On each rear post of an engine stand, a fork takes the tie rod of the engine's cover, and this is one of the fork's two identical cheeks. They stand 61 mm apart between centres on the outer face of a short upright tube, 158 mm high; from that face and its lower end, the 12 mm pin's axis is 146 mm out and 40 mm up. The rod's eye is 45 mm wide, pulls with up to 2 kN in any direction across the pin, and should be guided in from about 200 mm out; 160 cheeks a year are needed for outdoor use.

At 61 mm between centres, a 12 mm plate leaves a 49 mm gap: the 45 mm eye enters with 2 mm each side.

The cheek runs on past the pin to a rounded nose 206 mm out, so the two together guide the eye before it reaches the hole. The lower edge is straight and level at 14 mm, and the upper one slopes up from the nose until the plate is 122 mm deep, 115 mm out. It keeps that depth to the root, which fits on the tube's face with room for welds above and below.

That depth makes the load light. Half of 2 kN at 146 mm bends the root by about 5 MPa. Below the 12.5 mm hole there are nearly 20 mm of plate.

The outline is cut by laser from S355. The hole is drilled through both cheeks after welding, so that the pin slides through in line; then the fork is painted.

The model, in CadQuery:

```python
"""Clevis plate."""

from math import acos, atan2, cos, hypot, sin
import cadquery as cq

PLATE = 12
CLEVIS_HOLE = (146, 40)
ROOM = 0.5

# rounded nose, and the corner where the sloping edge meets the top
NOSE_X, NOSE_Z, NOSE_R = 190, 30, 16
TOP_X, TOP_Z = 115, 136

# the sloping edge leaves the nose at a tangent
dx, dz = TOP_X - NOSE_X, TOP_Z - NOSE_Z
angle = atan2(dz, dx) - acos(NOSE_R / hypot(dx, dz))
nose_end = (NOSE_X + NOSE_R * cos(angle), NOSE_Z + NOSE_R * sin(angle))

result = (
    cq.Workplane("XZ")
    .moveTo(0, NOSE_Z - NOSE_R)
    .lineTo(NOSE_X, NOSE_Z - NOSE_R)
    .threePointArc((NOSE_X + NOSE_R, NOSE_Z), nose_end)
    .lineTo(TOP_X, TOP_Z)
    .lineTo(0, TOP_Z)
    .close()
    .moveTo(*CLEVIS_HOLE)
    .circle((12 + ROOM) / 2)
    .extrude(PLATE / 2, both=True)
)
```
